A piston 24.5 mm across runs in a 25 mm hard-anodised bore, greased, at up to 800 mm/s. It needs a bearing that keeps the two metals apart, in a groove with a 22 mm root and 3.15 mm width. Loads are small: the weight of piston and rod, and slight misalignment. The bearing has to be put on over the undivided piston. It works indoors at 5 to 50 °C in ordinary damp air, and 40,000 are used a year.

Nylon slides well on greased anodising and is springy enough to open over the piston, so I mould a split ring in PA6, gated opposite the split.

It is 24.85 mm outside and 22.05 mm inside, a 1.4 mm wall in 1.5 mm of radial room. The ring runs free, yet the piston can move only 0.1 mm off centre and keeps 0.15 mm from the bore.

PA6 swells in damp air, mostly round its long circumference. The 1.5 mm split is 2% of that length, so the ring can grow by as much before its ends meet and it jams. Its width of 2.9 mm leaves 0.25 mm in the groove for the same reason. Sealing is not its job, so a straight split will do.

CAD program (FreeCAD, mm):

```python
"""Wear ring."""

import FreeCAD as App
import Part
from FreeCAD import Vector

WEAR_RING_D, WEAR_RING_BORE, WEAR_RING_L, WEAR_RING_GAP = 24.85, 22.05, 2.9, 1.5

base = Vector(0, 0, -WEAR_RING_L / 2)
ring = Part.makeCylinder(WEAR_RING_D / 2, WEAR_RING_L, base)
ring = ring.cut(Part.makeCylinder(WEAR_RING_BORE / 2, WEAR_RING_L, base))
gap = Part.makeBox(WEAR_RING_D, WEAR_RING_GAP, WEAR_RING_L, Vector(0, -WEAR_RING_GAP / 2, -WEAR_RING_L / 2))
ring = ring.cut(gap).removeSplitter()

result = ring
Part.show(result)
```
